Water has to carry 1.75 kW out of an aluminium block through a line laid along its flat back. The line starts and ends in two parallel sockets, 9.6 mm in bore and 8 mm deep, 44 mm apart; their floors are the datum. The block's back lies in the plane of the socket axes, from 13 to 189 mm below the datum, and its bed will be cut to suit the line. A round window holder needs a 31 mm hole on the centre line, 148 mm below the datum. Flow is about 4.75 L/min at up to 6.9 bar. 800 are needed a year.

The line should pass as much of the back as it can, without a joint. One 9.53 x 0.9 mm copper tube with a single bend does that. With the heat spread evenly over the tube in its bed, the wall costs about 0.4 K, where stainless steel would cost about 10 K.

The 44 mm spacing sets the bend radius at 22 mm, 2.3 diameters, which bends without special tooling. The legs pass the window's hole with 1.7 mm to spare on each side. They are 159 mm long, so the bend passes 12.7 mm below the hole and ends 3 mm short of the block's end.

The bore of 7.7 mm gives 1.7 m/s, fast enough for turbulent flow. Hoop stress at 6.9 bar is 0.69 x 8.6 / (2 x 0.9) = 3.3 MPa, so even annealed copper is ample after brazing.

The model, in CadQuery:

```python
"""Hairpin, drawn upside down: z = 0 is at the floors of the sockets, and +z points down the block."""

import cadquery as cq

HEIGHT = 256
MID = HEIGHT / 2
TUBE_D = 9.53
TUBE_WALL = 0.9
TUBE_X = 22
TUBE_DEPTH = 12
HAIRPIN_Z = -50
TEE_FOOT = 15
TEE_SOCKET = 8


def u_path(leg):
    """Two legs along z, from z = 0, and the bend that joins them."""
    return (
        cq.Workplane("XZ")
        .moveTo(-TUBE_X, 0)
        .lineTo(-TUBE_X, leg)
        .threePointArc((0, leg + TUBE_X), (TUBE_X, leg))
        .lineTo(TUBE_X, 0)
    )


HAIRPIN_LEG = MID - TUBE_DEPTH - TEE_FOOT + TEE_SOCKET - HAIRPIN_Z

result = (
    cq.Workplane("XY")
    .center(-TUBE_X, 0)
    .circle(TUBE_D / 2)
    .circle(TUBE_D / 2 - TUBE_WALL)
    .sweep(u_path(HAIRPIN_LEG))
)
```
